- Closes the gear room of a micro servo, holds the output bearing and mounts the servo.
- Datum: output axis, x = 0; z = 0 is the joint with the middle case, 22.6 × 12 mm, from x = −16.6 to 6. The chassis plate lies in the same plane; its two 2 mm screws are at x = −19.3 and 8.7.
- Output gear at x = 0: 9.66 mm across, z = 4.75 to 8.75; shoulder 5.6 mm to z = 9.6; then a 4.9 mm journal to z = 11. Side load 53 N.
- Its stop lug: 3.9 mm radius, 40° wide, z = 8.75 to 9.6. It must stop at 95° each way under 123 N·mm.
- Gear pin at x = −6: 1.2 mm, top at z = 9.9. Around it a 9.66 mm wheel up to z = 4.5, then a 3.9 mm pinion to z = 8.75.
- Motor axis at x = −11.6: its 2.36 mm pinion reaches z = 2.1.
- Locating lips of the middle case reach x = −15.75 and 5.15, y = ±5.15, 0.8 mm high.
- Four 1 mm screws at x = −15.45 and 4.85, y = ±4.85, end at z = 2.3.
- The horn turns above z = 11.2.
- Yearly need: 200,000.

The journal bore and the gear pin's upper seat set the last mesh, so a single mould core forms both, 6.0 mm apart. The cover is PA6-GF30, stiff enough for 0.8 mm walls.

Only the output gear and the last pinion are tall. The roof therefore stays at z = 6.6, with an 11.8 mm tower and a 6 mm lobe rising to z = 10.8. The tower's roof is 1 mm thick and bored to 4.98 mm, giving the journal 0.08 mm of play. Its bearing pressure is 53 / (4.9 × 0.85) = 13 MPa.

Two ribs inside the tower start 115° from centre. With half the lug's 40°, they stop it at 95°.

The tabs are 2.3 mm thick, with 2.2 mm keyholes slotted to the ends. The case screws form their threads in 0.85 mm pilot holes, 3 mm deep, so their points never bottom.

The model, in FreeCAD:

```python
"""Top cover. Z runs up from the servo's base, so the brief's z = 0 is at UPPER_SEAM, 15.4 here."""

import math
import FreeCAD as App
import Part
from FreeCAD import Vector

CASE_LENGTH = 22.6
CASE_WIDTH = 12
CASE_CORNER = 0.5
CASE_EDGE = 0.3
UPPER_SEAM = 15.4
SHOULDER = 22
TOWER_TOP = 26.2
TOWER_D = 11.8
LOBE_D = 6
LOBE_BLEND = 0.6
DIMPLE_D = 2.4
DIMPLE_DEPTHS = (0.4, 0.2)  # in the shoulder, in the lobe
DIMPLE_X = -13
DRAFT = 0.5
WALL = 0.8
POST_CHAMFER = 2.3
LEAD_IN = 0.15
INSIDE_R = 0.3
LEAD_END = CASE_WIDTH / 2
FAR_END = LEAD_END - CASE_LENGTH
CASE_MIDDLE = (LEAD_END + FAR_END) / 2
ROOM_HALF = CASE_WIDTH / 2 - WALL
SEAT_PLAY = 0.02  # on the diameter of the gear pin's upper seat
JOURNAL_PLAY = 0.08  # on the diameter, moulding in moulding
END_PLAY = 0.2
TAB_SPAN = 32.4
TAB_THICK = 2.3
TAB_PITCH = 28
TAB_HOLE = 2.2
TAB_SLOT = 1.2
CASE_SCREW_INSET = 1.15
CASE_SCREW_PILOT = 0.85
CASE_PILOT_DEPTH = 3
SCREW_POINTS = [(x, side * (CASE_WIDTH / 2 - CASE_SCREW_INSET)) for x in (FAR_END + CASE_SCREW_INSET, LEAD_END - CASE_SCREW_INSET) for side in (-1, 1)]
STAGES = ((0.2, 9, 47, 0.9), (0.3, 9, 31, 1.1), (0.4, 7, 23, 1.8), (0.4, 7, 23, 4))
WHEEL_GAP = 0.25
THRUST_BOSS = (2.6, 0.2)  # across, high
CENTRES = [module * (pinion + wheel) / 2 for module, pinion, wheel, _ in STAGES]
PIN_X = -CENTRES[3]
MOTOR_X = PIN_X - CENTRES[0]
WHEEL_Z = [UPPER_SEAM + THRUST_BOSS[1] + sum(stage[3] + WHEEL_GAP for stage in STAGES[:k]) for k in range(4)]
GEARS_TOP = WHEEL_Z[3] + STAGES[3][3]
PIN_D = 1.2
PIN_LENGTH = 12
PIN_Z = 13.3
JOURNAL_D = 4.9
THRUST_D = 5.6
TOWER_ROOF = 1
TRAVEL = 95  # degrees each way
LUG_ANGLE = 40
STOP_ANGLE = 30
CEILING = TOWER_TOP - TOWER_ROOF


def polar(radius, degrees):
    return Vector(radius * math.cos(math.radians(degrees)), radius * math.sin(math.radians(degrees)), 0)


def outline(arcs, z, inset=0):
    """A closed wire of arcs (x, y, radius, start, end), with lines across the gaps; a hollow arc has a negative radius."""
    points = [
        [Vector(x, y, z) + polar(radius - inset, angle) for angle in (start, (start + end) / 2, end)]
        for x, y, radius, start, end in arcs
    ]
    edges = []
    for k, arc in enumerate(points):
        edges.append(Part.Arc(*arc).toShape())
        following = points[(k + 1) % len(points)][0]
        if arc[2].distanceToPoint(following) > 1e-5:
            edges.append(Part.LineSegment(arc[2], following).toShape())
    return Part.Wire(edges)


def drafted(arcs, z, height):
    inset = height * math.tan(math.radians(DRAFT))
    return Part.makeLoft([outline(arcs, z), outline(arcs, z + height, inset)], True, True)


def drafted_round(radius, x, z, height):
    return Part.makeCone(radius, radius - height * math.tan(math.radians(DRAFT)), height, Vector(x, 0, z))


def round_top(solid, z, radius):
    return solid.makeFillet(radius, [e for e in solid.Edges if abs(e.CenterOfMass.z - z) < 1e-4])


def case_outline(length=CASE_LENGTH):
    x = length / 2 - CASE_CORNER
    y = CASE_WIDTH / 2 - CASE_CORNER
    corners = ((x, y), (-x, y), (-x, -y), (x, -y))
    return [(CASE_MIDDLE + cx, cy, CASE_CORNER, 90 * k, 90 * k + 90) for k, (cx, cy) in enumerate(corners)]


def tower_outline():
    # The blends are centred where the two circles, grown by LOBE_BLEND, cross
    big = TOWER_D / 2 + LOBE_BLEND
    small = LOBE_D / 2 + LOBE_BLEND
    x = (big**2 - small**2 + PIN_X**2) / (2 * PIN_X)
    y = math.sqrt(big**2 - x**2)
    a = math.degrees(math.atan2(y, x))
    b = math.degrees(math.atan2(y, x - PIN_X))
    return [
        (0, 0, TOWER_D / 2, -a, a),
        (x, y, -LOBE_BLEND, a, b),
        (PIN_X, 0, LOBE_D / 2, b, 360 - b),
        (x, -y, -LOBE_BLEND, -b, -a),
    ]


def room_outline():
    """The inside of all three case parts: round at the motor, with a screw post left in each corner."""
    back, front = FAR_END + WALL, LEAD_END - WALL
    r = 2 * INSIDE_R
    reach = r * math.tan(math.radians(22.5))
    front_x, front_y = front - r, ROOM_HALF - POST_CHAMFER - reach
    side_x, side_y = front - POST_CHAMFER - reach, ROOM_HALF - r
    back_x = back + r
    back_y = math.sqrt((ROOM_HALF - r) ** 2 - (back_x - MOTOR_X) ** 2)
    turn = math.degrees(math.atan2(back_y, back_x - MOTOR_X))
    return [
        (front_x, front_y, r, 0, 45),
        (side_x, side_y, r, 45, 90),
        (MOTOR_X, 0, ROOM_HALF, 90, turn),
        (back_x, back_y, r, turn, 180),
        (back_x, -back_y, r, 180, 360 - turn),
        (MOTOR_X, 0, ROOM_HALF, 360 - turn, 270),
        (side_x, -side_y, r, 270, 315),
        (front_x, -front_y, r, 315, 360),
    ]


def room(z, depth):
    """A cover's inside, drafted, and rounded in its corners and at its floor."""
    return round_top(drafted(room_outline(), z, depth), z + depth, INSIDE_R)


def sector(z, height, inner, outer, start, angle):
    ring = Part.makeCylinder(outer, height, Vector(0, 0, z), Vector(0, 0, 1), angle)
    ring = ring.cut(Part.makeCylinder(inner, height, Vector(0, 0, z)))
    return ring.rotated(Vector(0, 0, 0), Vector(0, 0, 1), start)


def bore(x, y, z, diameter, depth):
    """A hole going up from z, with a lead-in at its mouth."""
    lead = Part.makeCone(diameter / 2 + LEAD_IN, diameter / 2, LEAD_IN, Vector(x, y, z))
    return lead.fuse(Part.makeCylinder(diameter / 2, depth - LEAD_IN, Vector(x, y, z + LEAD_IN)))


cover = drafted(case_outline(), UPPER_SEAM, SHOULDER - UPPER_SEAM)
cover = round_top(cover, SHOULDER, CASE_EDGE)

# Mounting tabs with their keyholes
cover = cover.fuse(drafted(case_outline(TAB_SPAN), UPPER_SEAM, TAB_THICK)).removeSplitter()
for side in (-1, 1):
    x = CASE_MIDDLE + side * TAB_PITCH / 2
    slot_length = TAB_SPAN - TAB_PITCH
    hole = Part.makeCylinder(TAB_HOLE / 2, TAB_THICK, Vector(x, 0, UPPER_SEAM))
    slot = Part.makeBox(slot_length, TAB_SLOT, TAB_THICK, Vector(min(x, x + side * slot_length), -TAB_SLOT / 2, UPPER_SEAM))
    cover = cover.cut(hole.fuse(slot))

# Tower over the output gear, blended into the lobe over the last pinion
tower_base = SHOULDER - 2 * CASE_EDGE
tower = drafted(tower_outline(), tower_base, TOWER_TOP - tower_base)
cover = cover.fuse(round_top(tower, TOWER_TOP, CASE_EDGE)).removeSplitter()

# Gear room
roof = SHOULDER - WALL
cover = cover.cut(room(UPPER_SEAM, roof - UPPER_SEAM))
hollow = drafted_round(TOWER_D / 2 - WALL, 0, WHEEL_Z[3], CEILING - WHEEL_Z[3])
cover = cover.cut(round_top(hollow, CEILING, INSIDE_R))
cover = cover.cut(drafted_round(LOBE_D / 2 - WALL, PIN_X, roof, GEARS_TOP + END_PLAY - roof))

# Dimples; a pad keeps the roof's thickness under the deeper one
pad = Part.makeCone(DIMPLE_D / 2, DIMPLE_D / 2 + WALL, DIMPLE_DEPTHS[0], Vector(DIMPLE_X, 0, roof - DIMPLE_DEPTHS[0]))
cover = cover.fuse(pad).removeSplitter()
for (x, z), depth in zip(((DIMPLE_X, SHOULDER), (PIN_X, TOWER_TOP)), DIMPLE_DEPTHS):
    cover = cover.cut(Part.makeCone(DIMPLE_D / 4, DIMPLE_D / 2, depth, Vector(x, 0, z - depth)))

# Upper seat of the gear pin
seat_z = GEARS_TOP + END_PLAY
cover = cover.fuse(Part.makeCylinder(PIN_D / 2 + WALL, CEILING - GEARS_TOP, Vector(PIN_X, 0, seat_z))).removeSplitter()
cover = cover.cut(bore(PIN_X, 0, seat_z, PIN_D + SEAT_PLAY, PIN_Z + PIN_LENGTH - GEARS_TOP))

# End stops
stop = TRAVEL + LUG_ANGLE / 2
for start in (stop, -stop - STOP_ANGLE):
    lug = sector(seat_z, CEILING - GEARS_TOP, THRUST_D / 2 + END_PLAY, TOWER_D / 2 - WALL / 2, start, STOP_ANGLE)
    cover = cover.fuse(lug).removeSplitter()

# Output bearing
cover = cover.cut(bore(0, 0, CEILING, JOURNAL_D + JOURNAL_PLAY, TOWER_ROOF))

# Pilot holes of the case screws
for x, y in SCREW_POINTS:
    cover = cover.cut(bore(x, y, UPPER_SEAM, CASE_SCREW_PILOT, CASE_PILOT_DEPTH))

result = cover.removeSplitter()
Part.show(result)
```
